Four times in each robot, a taper roller bearing in a fork has to be closed and preloaded from outside; that makes 800 pieces a year. Zero is the fork's machined outer face, outward positive.

The bearing's outer ring, 68 mm across, ends at −4 mm in a through bore of the same size. A shim ring of about 1 mm, chosen at assembly, goes between it and your part. The face is 119 mm across, with four M6 threads, 14 deep, on a 92 mm circle. Some forks are iron, some aluminium.

The bearing pushes outward with up to 11 kN. Fresh grease must go in here. At full reach a wall passes 25 mm from the face, so nothing may stand out that far. Dusty, oily surroundings.

The cap has to push on the outer ring alone, and carry 11 kN back to four screws. A ring-shaped spigot, 67.9 mm across and 3 mm deep, meets the shim. Inside it the cap is relieved to 59 mm, clear of the pin and the inner ring.

The flange is 116 mm across and 10 mm thick. Each screw takes 11 / 4 = 2.8 kN. The heads are sunk flush, with 4 mm of steel under them. An M6 × 16 screw then has 12 mm of thread, enough for the aluminium forks too.

The middle rises to 17 mm, which leaves 8 mm to the passing wall. That height gives an M6 grease port its thread, and a plug closes it flush.

All of it is round but for the screw holes, so it is turned from C45, drilled, tumbled and painted. The spigot and the face on the fork are masked first: the spigot has at most 0.05 mm a side in its bore, and a coat of paint would fill that.

CAD program (build123d, mm):

```python
"""Link cap."""

import math
from collections import namedtuple
from functools import cache
from build123d import *

STOCK = 3  # on cast faces that are machined
SHIM = 1  # picked in steps of 0.05 at assembly, to set the bearings' preload
LEAD_IN, LEAD_ANGLE = 0.8, 30  # on the radius at the mouth of a bore, and its slope from the axis
PITCH = {3: 0.5, 4: 0.7, 5: 0.8, 6: 1, 8: 1.25, 10: 1.5, 12: 1.75, 16: 2, 20: 2.5}
TAP_DRILL = {3: 2.5, 4: 3.3, 5: 4.2, 6: 5, 8: 6.8, 10: 8.5, 12: 10.2, 16: 14, 20: 17.5}
CLEARANCE = {3: 3.4, 4: 4.5, 5: 5.5, 6: 6.6, 8: 9, 10: 11, 12: 13.5, 16: 17.5, 20: 22}
HEAD = {3: (5.5, 2.5), 4: (7, 3), 5: (8.5, 4), 6: (10, 5), 8: (13, 6), 10: (16, 8), 12: (18, 10), 16: (24, 14), 20: (30, 17)}  # ISO 4762: head, key
DRILL_POINT = 0.3  # of the diameter, at 118 degrees
X, Y, Z = Vector(1, 0, 0), Vector(0, 1, 0), Vector(0, 0, 1)
Holes = namedtuple("Holes", "name spots d depth kind sink above", defaults=("drill", None, 0))
Seat = namedtuple("Seat", "name on d depth cored fit lead_in", defaults=(False, True))
LeadIn = namedtuple("LeadIn", "name on d")
Pad = namedtuple("Pad", "name on length width stock runs_out", defaults=(STOCK, True))
Undercut = namedtuple("Undercut", "name on d width outside")
Slot = namedtuple("Slot", "name on width length depth")
Bearing = namedtuple("Bearing", "code bore outside width grams clearance", defaults=("C3",))
Seal = namedtuple("Seal", "bore outside width")


def sin(degrees):
    return math.sin(math.radians(degrees))


def cos(degrees):
    return math.cos(math.radians(degrees))


def facing(x, y, z, normal):
    """The plane at a point that looks along normal."""
    return Plane((x, y, z), x_dir=Y if abs(normal.X) > 0.9 else X, z_dir=normal)


def level(z, normal=Z):
    return facing(0, 0, z, normal)


def spots(plane, points):
    return [Plane(plane.from_local_coords((x, y, 0)), x_dir=plane.x_dir, z_dir=plane.z_dir) for x, y in points]


def circle(plane, radius, angles, start=0):
    """Spots on a bolt circle: a number of even ones, or a list of angles."""
    if isinstance(angles, int):
        angles = [start + 360 * k / angles for k in range(angles)]
    return spots(plane, [(radius * cos(a), radius * sin(a)) for a in angles])


def corners(x, y):
    return [(x, y), (-x, y), (-x, -y), (x, -y)]


def box_outline(x0, x1, y0, y1, *radius):
    return [(x0, y0, *radius), (x1, y0, *radius), (x1, y1, *radius), (x0, y1, *radius)]


def outline(points):
    """A closed sketch through points; a third number rounds that corner."""
    anticlockwise = sum(a[0] * b[1] - a[1] * b[0] for a, b in zip(points, [*points[1:], points[0]])) > 0
    with BuildSketch() as sketch:
        Polygon(*[point[:2] for point in points[::1 if anticlockwise else -1]], align=None)
        for x, y, *radius in points:
            if radius:
                fillet(sketch.vertices().sort_by_distance((x, y, 0))[0], radius[0])
    return sketch.sketch


def disc(radius, x=0, y=0):
    with BuildSketch() as sketch:
        with Locations((x, y)):
            Circle(radius)
    return sketch.sketch


def prism(sketch, plane, low, high, mode=Mode.ADD):
    """Extrudes a sketch between two heights over a plane."""
    extrude(plane.offset(low) * sketch, high - low, dir=plane.z_dir, mode=mode)


def spun(profile, plane=Plane.XY, mode=Mode.ADD, angle=360):
    """Revolves an outline of (radius, height) about a plane's normal."""
    section = Plane(plane.origin, x_dir=plane.x_dir, z_dir=-plane.y_dir)
    revolve(section * outline(profile), Axis(plane.origin, plane.z_dir), angle, mode=mode)


def broken(profile, by=0.5):
    """A lathe outline, drawn anticlockwise, with a chamfer on each outside corner."""
    points = []
    for before, here, after in zip([profile[-1], *profile], profile, [*profile[1:], profile[0]]):
        into, out = Vector(*here) - Vector(*before), Vector(*after) - Vector(*here)
        if here[0] > 0 and into.normalized().cross(out.normalized()).Z > 0.9:
            size = min(by, into.length / 3, out.length / 3)
            for point in (Vector(*here) - into.normalized() * size, Vector(*here) + out.normalized() * size):
                points.append((round(point.X, 3), round(point.Y, 3)))
        else:
            points.append(here)
    return points


def sleeve(inner, outer, low, high):
    return [(inner, low), (outer, low), (outer, high), (inner, high)]


def reamer_pilot(d):
    return round(2 * d - 1) / 2 if d > 13 else round(d - 0.3, 1)


def hole_tool(holes):
    """What drill, tap or reamer take out for one hole."""
    r, depth = holes.d / 2, holes.depth
    pilot, run_on = {"drill": (r, 0), "flat": (r, 0), "ream": (reamer_pilot(holes.d) / 2, 1.5), "ream to floor": (reamer_pilot(holes.d) / 2, 0),
                     "tap": (TAP_DRILL.get(holes.d, 0) / 2, 3 * PITCH.get(holes.d, 0))}[holes.kind]
    wall = [(pilot, -depth - run_on)] * (run_on > 0) + [(pilot, -depth)] * (pilot < r)
    mouth = [(r, 0), (holes.sink[0] / 2, 0), (holes.sink[0] / 2, holes.sink[1]), (0, holes.sink[1])] if holes.sink else [(r, holes.above), (0, holes.above)]
    with BuildPart() as tool:
        spun([(0, -depth - run_on - 2 * DRILL_POINT * pilot * (holes.kind != "flat")), *wall, (r, -depth), *mouth])
    return tool.part


def lead_in(d, z=0):
    """The outline of a bore's mouth at the height z, from the face down."""
    return [(d / 2 + LEAD_IN, z), (d / 2, z - LEAD_IN * cos(LEAD_ANGLE) / sin(LEAD_ANGLE))]


def with_lead_ins(cuts):
    return [*cuts, *(LeadIn(cut.name, cut.on, cut.d) for cut in cuts if isinstance(cut, Seat) and cut.fit and cut.lead_in)]


def slot_tool(slot):
    """What the cutters take out for a slot and its lead-in."""
    with BuildPart() as tool:
        with BuildSketch():
            SlotOverall(slot.length + 2 * LEAD_IN, slot.width + 2 * LEAD_IN)
        extrude(amount=-3 * LEAD_IN, taper=LEAD_ANGLE)
        with BuildSketch():
            SlotOverall(slot.length, slot.width)
        extrude(amount=-slot.depth)
    return tool.part


def grease_ways(planes, thread, length, above=0):
    """Drilled ways with a thread at the mouth."""
    return [Holes("Grease ports", planes, thread, 1.5 * thread, "tap", above=above), Holes("Grease ways", planes, TAP_DRILL[thread], length, above=above)]


def machine(cuts):
    """Cuts seats, lead-ins, pads, undercuts, slots and holes into the piece that is being built."""
    holes = []
    for cut in with_lead_ins(cuts):
        if isinstance(cut, Seat):
            prism(disc(cut.d / 2), cut.on, -cut.depth, 0, Mode.SUBTRACT)
        elif isinstance(cut, LeadIn):
            mouth, throat = lead_in(cut.d)
            spun([(0, 0), mouth, throat, (0, throat[1])], cut.on, Mode.SUBTRACT)
        elif isinstance(cut, Pad):
            prism(outline(corners(cut.length / 2, cut.width / 2)), cut.on, 0, cut.stock + 1, Mode.SUBTRACT)
        elif isinstance(cut, Undercut):
            spun(sleeve(cut.d / 2, cut.outside / 2, -cut.width, 0) if cut.outside > cut.d else sleeve(0, cut.d / 2, -cut.width, 0), cut.on, Mode.SUBTRACT)
        elif isinstance(cut, Slot):
            holes.append(slot_tool(cut).moved(cut.on.location))
        else:
            tool = hole_tool(cut)
            holes += [tool.moved(spot.location) for spot in cut.spots]
    if holes:
        add(holes, mode=Mode.SUBTRACT)


def backlash(gear):
    return 0.04 * gear.module


def tip_radius(gear):
    return gear.module * (gear.teeth / 2 + 1)


def flank(gear):
    """(radius, angle from the middle of the gap) up one flank as a 20 degree hob leaves it: the root's trochoid, then the involute."""
    m, pitch_r = gear.module, gear.module * gear.teeth / 2
    base_r, half_gap, slope = pitch_r * cos(20), math.pi * m / 4 + backlash(gear) / 2, sin(20) / cos(20)
    nose, points = m / 4, []
    nose_x = half_gap - m * slope - nose / cos(20)
    for lean in (0, 30, 50, 62, 70):
        across, up = (m / cos(lean) + nose) * sin(lean), pitch_r - m - nose * cos(lean)
        points.append((math.hypot(across, up), math.atan2(across, up) + (nose_x - m * sin(lean) / cos(lean)) / pitch_r))
    start = points[-1][0]
    for k in range(1, 6):
        radius = start + (tip_radius(gear) + 0.3 - start) * k / 5
        pressure = math.acos(base_r / radius)
        points.append((radius, half_gap / pitch_r + math.tan(pressure) - pressure - slope + math.radians(20)))
    return points


def cut_teeth(gear):
    """Hobs the gaps; the first lies on +x."""
    side = [(r * math.cos(a), r * math.sin(a)) for r, a in flank(gear)]
    with BuildSketch() as gap:
        with BuildLine():
            Spline(*side)
            Spline(*[(x, -y) for x, y in side])
            Line(side[0], (side[0][0], -side[0][1]))
            Polyline(side[-1], (side[-1][0] + 1, side[-1][1]), (side[-1][0] + 1, -side[-1][1]), (side[-1][0], -side[-1][1]))
        make_face()
    with BuildPart() as tool:
        prism(gap.sketch, Plane.XY, gear.low - 0.5, gear.high + 0.5)
    add([tool.part.moved(Rot(0, 0, 360 * k / gear.teeth)) for k in range(gear.teeth)], mode=Mode.SUBTRACT)


def keyway_top(bore, key):
    return bore / 2 + key.height - key.sunk + 0.2


def cut_keyway(bore, key, low, high):
    prism(outline(box_outline(0, keyway_top(bore, key), -key.width / 2, key.width / 2)), Plane.XY, low, high, Mode.SUBTRACT)


def lathed(profile, cuts=(), gear=None, keyway=None):
    """A turned piece with its holes, teeth and keyway (bore, key)."""
    with BuildPart() as piece:
        spun(profile)
        machine(cuts)
        if gear:
            cut_teeth(gear)
        if keyway:
            cut_keyway(*keyway, min(z for _, z in profile), max(z for _, z in profile))
    return piece.part


NIPPLE_THREAD = 6
Pivot = namedtuple("Pivot", "bearing seal shim pin press eye bearing_at cheek cap_r cap_thick crown_r crown screw screws screw_r rim")
LINK_PIVOT = Pivot(Bearing("taper roller bearing 32008", 40, 68, 19, 270, ""), Seal(50, 68, 7), 55, 42, 0.025, 30, 44, 67, 58, 10, 28, 17, 6, 4, 46, 60)


def cap_screws(pivot, plane):
    return circle(plane, pivot.screw_r, pivot.screws, 180 / pivot.screws)


def cap_profile(pivot):
    """The cap's face on the cheek is z = 0."""
    spigot, bore = pivot.bearing_at + pivot.bearing.width + SHIM - pivot.cheek, pivot.bearing.outside / 2 - 0.05
    return broken([(0, 0), (bore - 4.5, 0), (bore - 4.5, spigot), (bore, spigot), (bore, 0), (pivot.cap_r, 0), (pivot.cap_r, pivot.cap_thick), (pivot.crown_r + 2, pivot.cap_thick), (pivot.crown_r - 2, pivot.crown), (0, pivot.crown)], 1)


def cap_grip(pivot):
    return pivot.cap_thick - pivot.screw


def cap_cuts(pivot):
    return [Holes("Screws", cap_screws(pivot, level(cap_grip(pivot))), CLEARANCE[pivot.screw], cap_grip(pivot) + 1, sink=(HEAD[pivot.screw][0] + 1, pivot.screw)),
            *grease_ways([level(pivot.crown)], NIPPLE_THREAD, pivot.crown + 1)]


@cache
def make_link_cap():
    return lathed(cap_profile(LINK_PIVOT), cap_cuts(LINK_PIVOT))


result = make_link_cap()
```
